Four tie bars hold the clamp of a 3,000 kN die casting machine together. Each is pulled with 750 kN and released 80 times an hour.

Take the seat of the front nut as datum and measure toward the rear.
- The front nut, M105 x 6 and 75 mm long, bears on the fixed platen, which is 300 mm thick with a 110 mm bore.
- The moving platen slides on the bar in 110 mm bronze bushes, between 550 and 1,700 mm.
- The rear nut, M105 x 6 and 110 mm long, is turned by gears to suit the die. Its bearing face moves between 2,200 and 2,600 mm.
- The bar must not turn with it. Two 16 mm dowels, 64 mm apart, are pressed 26 mm into its front end, and a retainer over that end takes them in 16.5 mm holes.

Bars go in from the rear, through all three platens. Die spray reaches them. Yearly: 240.

Repeated pull is what would break this bar, and it would start at a thread. So behind each thread lies a neck of 96 mm, about 60 mm long, with 25 mm radii. It is slimmer than the thread's root of 97.6 mm and leads the force in smoothly. The stress there is 750,000 N / 7,238 mm² = 104 MPa, in tempered 42CrMo4.

The first thread in each nut remains the weak spot. Its 750,000 N / 7,755 mm² = 97 MPa comes and goes, a swing of ±48 MPa, and a cut thread of this size endures only about ±40 MPa. Merely cut, the threads would exceed that by a fifth, and the bar might crack after about a million pulls. So the roots of both threads are rolled after tempering, over their whole length, as the rear nut bears at another place for each die. That lifts the limit to ±60 MPa or more, a quarter above the swing. It is done with a profiled roller on the lathe that cuts the threads.

The shank is 110 mm less 0.08 mm of play, ground and hard chromed, because bronze bushes run on it in die spray. The M105 front thread is smaller, so it passes through the bushes on the way in.

The rear nut needs 400 mm of travel plus its own 110 mm. The thread there is 538 mm long, with a little to spare at both ends. In all the bar measures 2,805 mm.

Two 16 mm holes in the front end, 30 mm deep, take the dowels. The bar is turned on a long lathe.

The model, in build123d:

```python
"""Tie bar. It lies along z, with its front end toward +z. The seat of the front nut is z = 300, and z = 0 is the fixed platen's rear face."""

import math
from build123d import *

def grid(us, vs):
    return [(u, v) for u in us for v in vs]


SIDES = (-1, 1)  # toward the rear end, toward the front end
CENTRE = ((0, 0),)
PLAY = 0.08  # running fits, off the shaft
BAR_D = 110
BAR_THREAD = 105  # the roots of both threads are rolled after tempering, over their whole length
BAR_LEAD = 6
BAR_REAR, BAR_THREAD_L = -2430, 550
FIXED_T = 300
BAR_SHOULDERS = (BAR_REAR + BAR_THREAD_L, FIXED_T - 25)
BAR_NECK, BAR_NECK_L, BAR_NECK_R, BAR_NECK_SLOPE = 96, 60, 25, 30  # a long, well rounded neck lies behind each thread
BAR_DOWEL, BAR_DOWEL_IN, BAR_DOWELS = (16, 40), 26, grid((-32, 32), (0,))  # two dowels key each bar to its retainer
NUT_L = 75
ADD, CUT = Mode.ADD, Mode.SUBTRACT


def across(axis, a, b):
    """The sketch plane of a feature that runs from a to b along an axis. Its u and v are the other two axes, in the order x, y, z."""
    return {"X": Plane.YZ.offset(min(a, b)), "Y": Plane.XZ.offset(-max(a, b)), "Z": Plane.XY.offset(min(a, b))}[axis]


def boss(axis, d, a, b, places=CENTRE, mode=ADD):
    with Locations(*[across(axis, a, b).location * Pos(u, v) for u, v in places]):
        Cylinder(d / 2, abs(b - a), align=(Align.CENTER, Align.CENTER, Align.MIN), mode=mode)


def holes(axis, d, a, b, places=CENTRE):
    boss(axis, d, a, b, places, CUT)


def outline(plane, corners):
    """A sketch of corners (u, v) or (u, v, radius)."""
    with BuildSketch(plane) as section:
        Polygon(*[c[:2] for c in corners], align=None)
        for u, v, r in (c for c in corners if len(c) > 2):
            fillet(section.vertices().sort_by_distance((u, v, 0))[0], r)
    return section.sketch


def turned(corners, mode=ADD):
    """A profile of corners (r, z) or (r, z, radius), revolved about z."""
    revolve(outline(Plane.XZ, corners), Axis.Z, mode=mode)


def shaft(start, *steps, bore=0, edge=1, lead=0):
    """Steps (diameter, up to z) from start, with both ends chamfered; lead is the chamfer of the bore."""
    corners, z, r = [], start, bore / 2
    for d, end in steps:
        corners += [(d / 2, z), (d / 2, end)]
        z = end
    (r0, _), (r1, _) = corners[0], corners[-1]
    inside = [(r + lead, z), (r, z - lead), (r, start + lead), (r + lead, start)] if lead else [(r, z), (r, start)]
    turned([(r0 - edge, start), (r0, start + edge), *corners[1:-1], (r1, z - edge), (r1 - edge, z), *inside])


(rear, front), run = BAR_SHOULDERS, 1 / math.tan(math.radians(BAR_NECK_SLOPE))
with BuildPart() as bar:
    shaft(BAR_REAR, (BAR_THREAD, FIXED_T + NUT_L), edge=4)
    shaft(rear, (BAR_D - PLAY, front), edge=2)
    for shoulder, way in zip(BAR_SHOULDERS, SIDES):
        outer = shoulder + way * (2 * BAR_LEAD - run * (BAR_THREAD - BAR_NECK) / 2)
        inner, r = outer - way * BAR_NECK_L, BAR_NECK / 2
        turned([(r + 10, outer + way * 10 * run), (r, outer, BAR_NECK_R), (r, inner, BAR_NECK_R), (r + 10, inner - way * 10 * run)], CUT)
    holes("Z", BAR_DOWEL[0], FIXED_T + NUT_L - BAR_DOWEL_IN - 4, FIXED_T + NUT_L, BAR_DOWELS)

result = bar.part
```
